In a generator's control box, two single wires and a twisted pair run down to grommets in the floor and need a place to be tied, so that vibration doesn't work on the clamps. The rail goes on the flat steel back wall, its middle 46 mm below the lowest terminals and 73 mm above the floor. From its middle, the wires cross it at -62, -25 and +65 mm, leaning about 50 degrees. The clamps hold the wires 22 mm off the wall. Cable ties must pass behind the rail, threaded by hand from the front, and each may pull with 10 N. The box is dry, and 1,000 are built a year.

I fold a strip of 2 mm DC01, 12 mm wide, into a low bridge with a 16 mm foot at each end. DC01 bends without cracking, and the feet weld straight to the steel wall, so no screws come through the back.

The bridge's top is 19 mm off the wall, just under the wires at 22 mm, so they lie on it without a kink. Under it 17 mm stays free for threading a tie. It is 210 mm long inside, which takes all three runs and leaves 40 mm beyond the outermost.

Three pulls of 10 N bend the strip, taken as freely supported, with 0.91 N m. On 12 × 2² / 6 = 8 mm³ that is 114 MPa, below the yield of DC01. The welded feet make it stiffer than that. It is laser cut, bent, and coated after welding.

The part in OpenSCAD (millimetres):

```openscad
// Tie rail.

$fn = 96;

T = 2;  // sheet
R = 2;  // inside bend radius
TIE_RAIL = [210, 12, 19];
TIE_RAIL_FOOT = 16;

x = TIE_RAIL[0] / 2;
y = TIE_RAIL[1] / 2;
z = TIE_RAIL[2] - T;
end = x + TIE_RAIL_FOOT;
margin = 10;  // space under the sheet runs on past the feet

// Space under the sheet, bounded by its lower face with the bends rounded.
module under() {
    offset(r = R) offset(delta = -R)
        offset(r = -(R + T)) offset(delta = R + T)
            polygon([
                [-end - margin, -margin], [end + margin, -margin],
                [end + margin, 0], [x, 0], [x, z],
                [-x, z], [-x, 0], [-end - margin, 0]
            ]);
}

// Section of the bent sheet, cut off at the ends of the feet.
module folded() {
    intersection() {
        difference() {
            offset(r = T) under();
            under();
        }
        translate([-end, -1]) square([2 * end, TIE_RAIL[2] + 2]);
    }
}

rotate([90, 0, 0])
    linear_extrude(height = 2 * y, center = true)
        folded();
```
